Underside skin of a 10.6 kg inspection quadcopter, used outdoors in rain at −10 to 45 °C. An inner frame takes thrust and landing loads. Datum: midway between the four rotor axes at the seam with the upper skin; x right, y to the nose, z up, in mm.

- Meet the upper skin at z 0, round the body and out along both front arms to the rotors at (±405, 405).
- House a 50 mm motor mount there, down to z −19.4. Its four M4 screws, heads 7 mm, on a 30 mm circle, go in from below.
- Clear the 28 mm spar inside each front arm, running from (±405, 405, 0) to (±67, 100, 0).
- Clear the battery in its tray, 110 × 177, centred at y −27, down to z −117.
- Take a camera mount at the nose: M4 screws at z −62 and −104, leads at z −85.
- Pass two legs, 94 long by 24 wide, at (±84, 30), and 32 mm arm tubes running from (±405, −405, 0) to (±80, −63, −29).
- Open to air ducts at (0, 24), 88 × 112, and (0, −252), 64 × 78, and to an 88 × 74 sensor bay at (0, −170).
- Make 150 a year.

The skin has to run unbroken from the body into two front arms, 886 mm across the pods, at 150 a year. One PC-ABS sheet, vacuum formed over a raised tool, gives that without joints. An injection tool of this size is hard to justify for 150 parts.

Forming needs taper, so the pod walls close in by 1.2 mm over their 21 mm height, and the body rounds inward from the seam to about 125 mm depth amidships. The wall is drawn at 1.5 mm, which puts the pod floor 0.1 mm under the motor mount for glue. Forming thins the sheet: the body's skin has about 1.6 times the area that it covers. The sheet therefore starts at about 2.5 mm for a mean wall of 1.5 mm, and the steep sides come out thinner than that.

A formed skin scatters in size, so the routed and drilled openings are loose. The arm tubes get 33 mm holes and the legs 0.5 mm all round. Each motor screw gets an 8 mm hole, which passes its 7 mm head. The sensor bay's opening is 76 × 62 mm, so 6 mm of skin remains all round for bonding. Three holes in the nose take two screws and the camera's leads.

The part in FreeCAD (millimetres):

```python
"""Hull."""

import math
import FreeCAD as App
import Part
from FreeCAD import Vector

ROTOR_XY = 405
FRONT_SWEEP, REAR_SWEEP = 42, 46.5
DIHEDRAL = 3.5  # of the rear arms
SKIN, SEAM_GAP = 1.5, 0.18
BELLY, ROUNDNESS = 82, 36  # fullness below the seam
BODY_RIBS = [  # each rib runs from the nose edge to the flank
    ((0, 153), (0, -334)), ((9, 153.2), (33, -330)), ((18, 153.8), (64, -315)), ((27, 154.7), (88, -286)), ((36, 156), (103, -243)),
    ((45, 157.6), (113, -189)), ((55, 159.8), (124, -129)), ((66, 162.8), (134, -66)), ((79, 166.8), (144, -3)), ((94, 172.9), (154, 56)),
    ((112, 181.8), (166, 106)), ((134, 194.5), (183, 147)), ((159, 211.4), (204, 181)), ((185, 231), (226, 211))]
ARM_RIBS = [  # distance from the rotor axis, half width
    (232, 17.7), (199, 17), (166, 16.7), (135, 16.7), (107, 16.7), (83, 16.7), (63, 16.8), (48, 17.4), (37, 20), (29, 23.5), (23, 26), (14, 27), (0, 27)]
RIB_POINTS = 36
POD_D, POD_H, POD_EDGE, POD_TAPER = 76, 21, 4, 1.2
TUBE_D = 32
TUBE_L = 454
BAY = (88, 74)
BAY_Y = -170
BAY_LAND = 6
INLET = (88, 112)
INLET_Y = 24
OUTLET = (64, 78)
OUTLET_Y = -252
DUCT_CORNER = 6
STUB_AT = (84, 30)
STUB = (12, 47)
STUB_PLAY = 0.5
MOTOR_SCREWS = 30
GIMBAL_Z = -85
GIMBAL_BORE = 12
NOSE_SCREWS = [(-62, 136), (-104, 117)]
BACKING_Y = 94
ORIGIN = Vector(0, 0, 0)
UP = Vector(0, 0, 1)
AHEAD = Vector(0, 1, 0)


def ring(diameter, count=4, start=45):
    turns = [math.radians(start + 360 * k / count) for k in range(count)]
    return [(diameter / 2 * math.cos(t), diameter / 2 * math.sin(t)) for t in turns]


def spline(points):
    curve = Part.BSplineCurve()
    curve.interpolate(Points=points, Parameters=[float(k) for k in range(len(points))])
    return curve


def ease(t):
    t = min(max(t, 0), 1)
    return t * t * (3 - 2 * t)


def seam_edges(steps):
    """The nose edge and the flank of the seam as points x + iy, from the left rotor to the right one."""
    sweep = math.radians(FRONT_SWEEP)
    rotor, way = complex(ROTOR_XY, ROTOR_XY), complex(math.cos(sweep), math.sin(sweep))
    edges = []
    for end, side in ((0, 1), (1, -1)):
        half = [complex(*rib[end]) for rib in BODY_RIBS] + [rotor + way * complex(-run, side * width) for run, width in ARM_RIBS]
        points = [Vector(-p.real, p.imag, 0) for p in half[:0:-1]] + [Vector(p.real, p.imag, 0) for p in half]
        curve = spline(points)
        spots = [curve.value(k / steps) for k in range(steps * (len(points) - 1) + 1)]
        edges.append([complex(v.x, v.y) for v in spots])
    return edges


NOSE, FLANK = seam_edges(6)
OUTLINE = FLANK + NOSE[::-1]


def swell(p):
    """Depth of the skin under the seam at p. It grows with the mean distance to the seam, so that round arms flow into the full body."""
    rays = [q - p for q in OUTLINE]
    total = 0
    for a, b in zip(rays, rays[1:] + rays[:1]):
        turn = b / a
        total += math.tan(math.atan2(turn.imag, turn.real) / 2) * (1 / abs(a) + 1 / abs(b))
    inside = 2 / total
    body = BELLY * ease((inside - 4) / 42) * ease((300 - abs(p.real)) / 160)
    return math.sqrt(ROUNDNESS * inside + 1) - 1 + body


def ribs():
    rows = []
    for a, b in list(zip(*seam_edges(2)))[4:-4]:
        spots = [a + (b - a) * (1 - math.cos(math.pi * k / RIB_POINTS)) / 2 for k in range(RIB_POINTS + 1)]
        rows.append([Vector(p.real, p.imag, -swell(p) if 0 < k < RIB_POINTS else 0) for k, p in enumerate(spots)])
    return rows


RIBS = ribs()


def skin(depth=0.0):
    """The solid between the seam and the lower skin, depth under its outside."""
    curves = []
    for i, row in enumerate(RIBS):
        before, after = RIBS[max(i - 1, 0)], RIBS[min(i + 1, len(RIBS) - 1)]
        inward = [(row[min(k + 1, RIB_POINTS)] - row[max(k - 1, 0)]).cross(after[k] - before[k]).normalize() for k in range(len(row))]
        if i in (0, len(RIBS) - 1):
            square = (row[-1] - row[0]).cross(UP).normalize()
            inward = [v - square * v.dot(square) for v in inward]
        points = [p + v * depth for p, v in zip(row, inward)]
        points[0].z = 0
        points[-1].z = 0
        curves.append(Part.Wire([spline(points).toShape()]))
    surface = Part.makeLoft(curves, False, False, False, 8).Faces[0]
    edges = sorted(surface.Edges, key=lambda e: e.Length)
    chords = [Part.makeLine(e.Vertexes[0].Point, e.Vertexes[-1].Point) for e in edges[:2]]
    top = Part.Face(Part.Wire([edges[2], chords[0], edges[3], chords[1]]))
    ends = [Part.Face(Part.Wire([e, c])) for e, c in zip(edges, chords)]
    shell = Part.makeCompound([surface, top] + ends)
    shell.sewShape()
    return Part.makeSolid(shell.Shells[0])


def pod(depth=0.0):
    height = POD_H - depth
    cone = Part.makeCone(POD_D / 2 - depth, POD_D / 2 - POD_TAPER - depth, height)
    cone.rotate(ORIGIN, UP, 90)
    rim = [e for e in cone.Edges if e.BoundBox.ZMin > height - 0.01]
    return cone.makeFillet(POD_EDGE - depth, rim).mirror(ORIGIN, UP)


def airframe_half(depth=0.0):
    return skin(depth).fuse([pod(depth).transformed(arm.toMatrix()) for arm in FRONT_ARMS])


def arm_place(side, end):
    """On the rotor axis at the seam, with x along the arm toward the body."""
    sweep = -FRONT_SWEEP if end > 0 else REAR_SWEEP
    return App.Placement(Vector(side * ROTOR_XY, end * ROTOR_XY, 0), App.Rotation(UP, sweep if side < 0 else 180 - sweep))


FRONT_ARMS, REAR_ARMS = [[arm_place(side, end) for side in (-1, 1)] for end in (1, -1)]
SLOPE = App.Placement(ORIGIN, App.Rotation(AHEAD, DIHEDRAL))
REAR_AXES = [arm * SLOPE for arm in REAR_ARMS]


def stub_prism(grow, z0, z1):
    x, y = STUB_AT
    r, run = STUB[0] + grow, STUB[1] - STUB[0]
    a, b = Vector(x + r, y - run, z0), Vector(x + r, y + run, z0)
    c, d = Vector(x - r, y + run, z0), Vector(x - r, y - run, z0)
    outline = Part.Wire([
        Part.makeLine(a, b),
        Part.Arc(b, Vector(x, y + run + r, z0), c).toShape(),
        Part.makeLine(c, d),
        Part.Arc(d, Vector(x, y - run - r, z0), a).toShape()])
    return Part.Face(outline).extrude(Vector(0, 0, z1 - z0))


def rounded_prism(width, length, y, corner, z0, z1):
    box = Part.makeBox(width, length, z1 - z0, Vector(-width / 2, y - length / 2, z0))
    return box.makeFillet(corner, [e for e in box.Edges if e.BoundBox.ZLength > 1])


TUBE_HOLE, KEY_HOLE, NOSE_HOLE = TUBE_D + 1, 8, 7  # wide enough for the formed skin's scatter
NOSE_HOLES = [(z, NOSE_HOLE) for z, _ in NOSE_SCREWS] + [(GIMBAL_Z, GIMBAL_BORE)]

hull = airframe_half().cut(airframe_half(SKIN))
hull = hull.cut(Part.makeBox(1000, 1000, 10, Vector(-500, -500, -SEAM_GAP / 2)))

stub = stub_prism(STUB_PLAY, -140, -60)
bay = rounded_prism(BAY[0] - 2 * BAY_LAND, BAY[1] - 2 * BAY_LAND, BAY_Y, 16 - BAY_LAND, -140, -90)
hull = hull.cut([stub, stub.mirror(ORIGIN, Vector(1, 0, 0)), bay])
hull = hull.cut([rounded_prism(size[0], size[1], y, DUCT_CORNER, -140, -50) for size, y in ((INLET, INLET_Y), (OUTLET, OUTLET_Y))])

holes = []
for axis in REAR_AXES:
    place = axis * App.Placement(Vector(TUBE_L - 35, 0, 0), App.Rotation(AHEAD, 90))
    holes.append(Part.makeCylinder(TUBE_HOLE / 2, 90, Vector(0, 0, -45)).transformed(place.toMatrix()))
for arm in FRONT_ARMS:
    for x, y in ring(MOTOR_SCREWS):
        length = 2 * SKIN + 1
        hole = Part.makeCylinder(KEY_HOLE / 2, length, Vector(x, y, -POD_H - length / 2))
        holes.append(hole.transformed(arm.toMatrix()))
for z, diameter in NOSE_HOLES:
    holes.append(Part.makeCylinder(diameter / 2, 50, Vector(0, BACKING_Y, z), AHEAD))
hull = hull.cut(holes)

unify = Part.ShapeUpgrade.UnifySameDomain(hull)
unify.build()
result = unify.shape()
Part.show(result)
```
